An anodised aluminium pressure housing, 203.2 mm in diameter, is clamped between a painted steel cradle and a stainless strap. Something soft must go between them.

- Cradle and strap are both 19.05 mm wide, and together leave a gap of 3.2 mm round the housing.
- Bare metals must not touch, even if the clamp sits a little to one side: in seawater the aluminium would corrode.
- The housing must not turn or slide in its clamp.
- It should stay on the housing when that is lifted out.
- Oil may drip on it from hydraulic lines.
- Each housing has two clamps; four pieces a year.

With oil about, I choose NBR; natural rubber would swell. Four pieces a year don't pay for a mould, so each is a strip cut from sheet by laser, wrapped round the housing and glued on. The glue keeps it in place when the housing comes out.

The strip is 4.0 mm thick for a gap of 3.2 mm. The clamp squeezes it by 0.8 mm, a fifth, and that grip stops the housing from turning or sliding.

It is 25.4 mm wide, so it stands out about 3 mm on each side of the clamp. A strap that is set slightly off still lands on rubber and can't scratch the anodising. The band goes all the way round, because cradle and strap between them reach most of the circle.

CAD program (build123d, mm):

```python
"""Power liner."""

from collections import namedtuple
from build123d import *

PLATE_19 = 19.05
PLATE_25 = 25.4
GASKET = 3.2
SQUEEZE = 0.8
Thread = namedtuple("Thread", "d pitch core")
M16_FINE = Thread(16, 1.5, 14.5)
M20_FINE = Thread(20, 1.5, 18.5)
M24_FINE = Thread(24, 1.5, 22.5)
SOCKET_D = 25
Connector = namedtuple("Connector", "socket plug stud sleeve flats plug_d contacts")  # each circuit has a sleeve of its own size, so that no plug fits another's socket
LOW_VOLTAGE = Connector("Supply socket", "Supply plug", M16_FINE, M20_FINE, SOCKET_D, 34, 2)
MAINS = Connector("Mains socket", "Mains plug", M16_FINE, M24_FINE, 27, 38, 3)
Bottle = namedtuple("Bottle", "u z d wall seat crown tray sockets")
Tray = namedtuple("Tray", "w t length foot screws")  # the foot is screwed to the end cap
POWER_TRAY = Tray(127, PLATE_19, 310, 25.4, ((-51, 13), (-17, 13), (17, 13), (51, 13)))  # a cold plate: 0.4 K/W from the supply to the sea-cooled cap
POWER_BOTTLE = Bottle(-486, 1622, 203.2, 19.05, 167, 30, POWER_TRAY, (MAINS, LOW_VOLTAGE))
LINER_T = GASKET


def mid(thickness):
    """The sketch plane of a plate that lies evenly about z = 0."""
    return Plane.XY.offset(-thickness / 2)


d = POWER_BOTTLE.d + 2 * LINER_T + SQUEEZE
wall = LINER_T + SQUEEZE
width = PLATE_25

with BuildPart() as part:
    with BuildSketch(mid(width)):
        Circle(d / 2)
        Circle(d / 2 - wall, mode=Mode.SUBTRACT)
    extrude(amount=width)

result = part.part
```
